- Each control terminal of a circuit breaker clamps its wire with an M3 screw. This part is the thread behind it.
- Stack from the screw's head: a wire clamp 0.8 mm thick, the wire, a bronze contact strip 0.8 mm thick, then this part. The screw is 6 mm long under its head.
- It lies loose in a moulded plastic pocket, 8.15 mm wide and 1.6 mm deep behind the strip. The pocket's floor is 3.3 mm below the screw's axis. Above, the strip's bend begins 3.2 mm from the axis. Behind the pocket the screw's end has free room.
- It is laid in from the side during assembly, and must not turn when the screw is driven.
- The strip carries the current; this part only takes the screw's pull.
- Indoors, 40 °C, dusty, with wires changed now and then.
- 48 in each breaker, 144,000 a year.

A standard M3 nut doesn't work in this pocket. It is 2.4 mm thick where there is 1.6, and its corners reach only 3.2 mm out, so it would spin.

I make a rectangular plate instead, 7.8 x 6.4 mm. The upper edge stops at the strip's bend. Its lower edge lies 0.1 mm above the floor and meets it as soon as the screw tries to turn the plate. The corners are rounded by 0.8 mm, so that it drops in easily by hand.

At 1.5 mm thick it holds three turns of thread. Thin also helps the wire: of the 6 mm screw, clamp and strip take 1.6 and the plate 1.5, so a wire of up to 2.9 mm still leaves the thread full.

144,000 a year pay for a die, so the plates are stamped from DC01 strip and tapped. Nickel plating keeps the thread from rusting, since the screw must still come out after years.

CAD program (CadQuery, mm):

```python
"""Nut plate."""

import cadquery as cq

NUT_PLATE = (7.8, 6.4, 1.5)

wide, high, t = NUT_PLATE

result = (
    cq.Workplane("XY")
    .box(wide, high, t, centered=(True, True, False))
    .edges("|Z")
    .fillet(0.8)
    .faces(">Z")
    .workplane()
    .hole(3)
)
```
